This is the lower front half of a crawling infant robot's torso, the part that slides over carpet under a 4 kg robot. Measure from the carpet under the belly, x ahead and z up. Aluminium foil tape is wrapped round the finished torso; under the belly it is pressed flat and takes up 0.5 mm with its adhesive. Inside, a steel keel ends in a level face at z 14, with M4 threads at x 3 and -21, 19 mm either side of the middle. The back shell meets it on a level plane at z 78 and, from x 75 on, on a plane rising at 62 degrees through the shoulder axis (x 121, z 165). That axis carries a fixed 52 mm round bearing housing on each side, reaching 63 mm from the middle. A servo reaches into each housing from inboard: its 65 x 30 mm case lies along the slope, from 16.5 mm above the axis to 48.5 mm below it, and ends 48.5 mm from the middle; its lugs, 83 mm over their ends, end with their screws' heads at 41.5 mm. At the neck, 34 mm up the slope from the axis, half of a 34 mm square plug must be held. Two are needed a year.

The belly has to slide, carry the keel and close against the back. At two a year it is printed in PA12 powder, and the loose powder falls out of its open side.

The wall is 3 mm, and the underside is cut flat at z 0.5 to give a level sole. Four 14 mm pads, tied by crossing 3 mm ribs, rise to the keel's face. Their M4 heads seat at z 8, so they stay above the carpet.

Six bosses of 10 mm take M3 inserts, four along the hips and two below the neck. Webs of 3 mm tie the hip bosses to the flanks. The two upper ones have shallow seats that locate the back.

Each shoulder is half of a ring, 59 mm outside and 53 inside, which leaves 0.5 mm round the bearing housing. The neck opening is 34.4 mm square, 0.2 mm clear of the plug on each side.

The model, in CadQuery:

```python
"""Belly shell."""

import math
import cadquery as cq

TORSO = [  # rump to neck
    (-116, 92, -114, 102, 0, 9, 2), (-112, 83, -108, 109, 0, 25, 2.2), (-102, 69, -97, 113, 0, 41, 2.5), (-85, 49, -80, 115, 0, 55, 2.8),
    (-61, 25, -60, 112, 0, 66, 3), (-35, 7, -39, 108, 0, 72, 3.2), (-5, -1, -18, 104, 0, 73, 3.1), (34, -2, 2, 102, 0, 71, 2.9),
    (72, 10, 22, 105, 0, 66, 2.7), (105, 38, 42, 116, 0, 61, 3), (133, 69, 59, 133, 0, 59, 3), (151, 103, 71, 152, 0, 59, 3),
    (160, 134, 80, 172, 0, 59, 3), (163, 157, 89, 191, 0, 57, 3), (162, 174, 99, 206, 0, 50, 2.9), (157, 189, 107, 215, 0, 34, 2.4)]
TORSO_WALL = 3
SOLE = 0.5  # height of the flat that the belly slides on
PRINT_PLAY = 0.2
SHOULDER = cq.Vector(121, 0, 165)
CHEST_SLOPE = 62  # of the upper spine, the servos and the shells' seam
SERVO_L, SERVO_W, SERVO_H, SERVO_NOSE = 65, 30, 48, 16.5  # 60 kg cm class
LUG_SPAN = 83
LUG_T = 4
LUG_DOWN = 33
SERVO_MID = SERVO_NOSE - SERVO_L / 2
SERVO_TOP = SERVO_H - LUG_DOWN
FRAME_FACE = 33.5
SHOULDER_FACE, SHOULDER_D = 63, 59
HOLDER_D = 52
FRAME_FOOT = 14
KEEL_FEET = [(x, side * 19) for x in (3, -21) for side in (1, -1)]
SEAM_Z = 78
SEAM_SCREWS = [(x, side * y) for x, y in ((-52, 56), (46, 58)) for side in (1, -1)]
NECK_SCREWS = [(23, side * 18) for side in (1, -1)]
BOSS_D, BOSS_SEAT, SPIGOT_D, SPIGOT_H = 10, 6, 6.5, 1.5
NECK_AT = 34
NECK_KEY = 34
INSERT_HOLE = 7.5
UP = cq.Vector(math.cos(math.radians(CHEST_SLOPE)), 0, math.sin(math.radians(CHEST_SLOPE)))
BACK = cq.Vector(-UP.z, 0, UP.x)
CHEST = cq.Plane(SHOULDER, UP, BACK)
NECK = cq.Plane(SHOULDER + UP * NECK_AT, -BACK, UP)


def on_shoulder(side, out):
    """The plane square to the shoulder's axis, so far out from the robot's middle; its z points outward."""
    return cq.Plane(SHOULDER + cq.Vector(0, side * out, 0), UP, cq.Vector(0, side, 0))


def on_spine(along):
    p = SHOULDER + UP * along
    return p.x, p.z


def row_at(rows, t):
    """The row at place t, on a smooth curve through the given ones."""
    k = min(max(int(t), 0), len(rows) - 2)
    b, c, s = rows[k], rows[k + 1], t - k
    a = rows[k - 1] if k else [2 * p - q for p, q in zip(b, c)]
    d = rows[k + 2] if k + 2 < len(rows) else [2 * q - p for p, q in zip(b, c)]
    return [q + s * (r - p + s * (2 * p - 5 * q + 4 * r - u + s * (3 * (q - r) + u - p))) / 2 for p, q, r, u in zip(a, b, c, d)]


def inner_row(rows, t, wall):
    """That row, moved inward by a wall."""
    row, step = row_at(rows, t), [q - p for p, q in zip(row_at(rows, t - 0.2), row_at(rows, t + 0.2))]
    under, over, depth = math.hypot(*step[:2]), math.hypot(*step[2:4]), math.dist(row[:2], row[2:4])
    along = ((step[0] + step[2]) * (row[3] - row[1]) - (step[1] + step[3]) * (row[2] - row[0])) / depth / 2
    return [row[0] - wall * step[1] / under, row[1] + wall * step[0] / under, row[2] + wall * step[3] / over, row[3] - wall * step[2] / over,
            row[4], row[5] - wall * abs(along) / math.hypot(along, step[5]), row[6]]


def on_row(row, turn):
    """A point of a row's outline: turn 0 is underneath, a quarter is toward +y."""
    x0, z0, x1, z1, y, half, n = row
    c, s = math.cos(math.tau * turn), math.sin(math.tau * turn)
    r = (abs(c) ** n + abs(s) ** n) ** (-1 / n)
    return cq.Vector((x0 + x1 + (x0 - x1) * r * c) / 2, y + half * r * s, (z0 + z1 + (z0 - z1) * r * c) / 2)


def body(rows, wall=0.0):
    """The smooth solid through the rows; with a wall, the room inside it."""
    outlines = [[on_row(inner_row(rows, k / 2, wall), (i + 0.5) / 24) for i in range(24)] for k in range(2 * len(rows) - 1)]
    wires = [cq.Wire.assembleEdges([cq.Edge.makeSpline(points, periodic=True, parameters=list(range(25)))]) for points in outlines]
    return cq.Workplane(obj=cq.Solid.makeLoft(wires))


def beyond_neck(offset=0, size=600):
    """All that lies over the neck's plane."""
    return cq.Workplane(NECK).workplane(offset=offset).box(size, size, size, centered=(True, True, False))


def under(z, size=600):
    return cq.Workplane("XY", origin=(0, 0, z - size)).box(size, size, size, centered=(True, True, False))


def back_side():
    """All that lies over the seam: level along the hips, then up the spine through shoulders and neck."""
    knee = (SEAM_Z - SHOULDER.z) / UP.z
    return (
        cq.Workplane("XZ")
        .workplane(offset=-100)
        .polyline([(-200, SEAM_Z), on_spine(knee), on_spine(100), (-200, on_spine(100)[1])])
        .close()
        .extrude(200)
    )


keel_bed = (
    cq.Workplane("XY", origin=(0, 0, -1))
    .pushPoints(KEEL_FEET)
    .circle(7)
    .extrude(FRAME_FOOT + 1)
    .pushPoints([(x, 0) for x, _ in KEEL_FEET[::2]])
    .rect(3, 150)
    .extrude(FRAME_FOOT + 1)
    .pushPoints(KEEL_FEET[:2])
    .rect(160, 3)
    .extrude(FRAME_FOOT + 1)
)
seam_bosses = (  # screw bosses, webbed to the flanks
    cq.Workplane("XY", origin=(0, 0, SEAM_Z - 16))
    .pushPoints(SEAM_SCREWS)
    .circle(BOSS_D / 2)
    .extrude(70)
    .pushPoints([(x, y + math.copysign(12, y)) for x, y in SEAM_SCREWS])
    .rect(3, 24)
    .extrude(70)
)
neck_bosses = cq.Workplane(CHEST).workplane(offset=-60).pushPoints(NECK_SCREWS).circle(BOSS_D / 2).extrude(120)

room = (
    body(TORSO, TORSO_WALL)
    .cut(beyond_neck(-TORSO_WALL))
    .cut(under(SOLE + TORSO_WALL))
    .cut(keel_bed)
    .cut(seam_bosses)
    .cut(neck_bosses)
)

belly = body(TORSO).cut(beyond_neck()).cut(under(SOLE)).cut(room)

for side in (1, -1):
    belly = belly.union(cq.Workplane(on_shoulder(side, 42)).circle(SHOULDER_D / 2).extrude(SHOULDER_FACE - 42))

for side in (1, -1):
    inside = on_shoulder(side, FRAME_FACE - 1)
    belly = belly.cut(cq.Workplane(inside).circle((HOLDER_D + 1) / 2).extrude(SHOULDER_FACE - FRAME_FACE + 2))
    for length, height in ((LUG_SPAN, LUG_T + 6), (SERVO_L, SERVO_TOP + 2)):  # room for the servo
        belly = belly.cut(
            cq.Workplane(inside)
            .center(SERVO_MID, 0)
            .box(length + 2, SERVO_W + 2, height + 0.5, centered=(True, True, False))
            .edges("|Y")
            .fillet(2)
        )

neck_key = (
    cq.Workplane(NECK)
    .workplane(offset=-TORSO_WALL - 1)
    .box(NECK_KEY + 2 * PRINT_PLAY, NECK_KEY + 2 * PRINT_PLAY, TORSO_WALL + 2, centered=(True, True, False))
    .edges(cq.selectors.ParallelDirSelector(UP))
    .fillet(3)
)
belly = belly.cut(neck_key).cut(back_side())

screw_depth = INSERT_HOLE + SPIGOT_H + 1
belly = (
    belly.copyWorkplane(cq.Workplane("XY", origin=(0, 0, SEAM_Z)))
    .pushPoints(SEAM_SCREWS)
    .hole(4, screw_depth)
    # seats of the back's spigots
    .copyWorkplane(cq.Workplane(CHEST))
    .pushPoints(NECK_SCREWS)
    .cboreHole(4, SPIGOT_D + 2 * PRINT_PLAY, SPIGOT_H + PRINT_PLAY, screw_depth)
    .copyWorkplane(cq.Workplane("XY", origin=(0, 0, FRAME_FOOT)))
    .pushPoints(KEEL_FEET)
    .hole(4.5, BOSS_SEAT)
    .copyWorkplane(cq.Workplane("XY", origin=(0, 0, FRAME_FOOT - BOSS_SEAT)))
    .pushPoints(KEEL_FEET)
    .hole(8, FRAME_FOOT)
)

result = belly
```
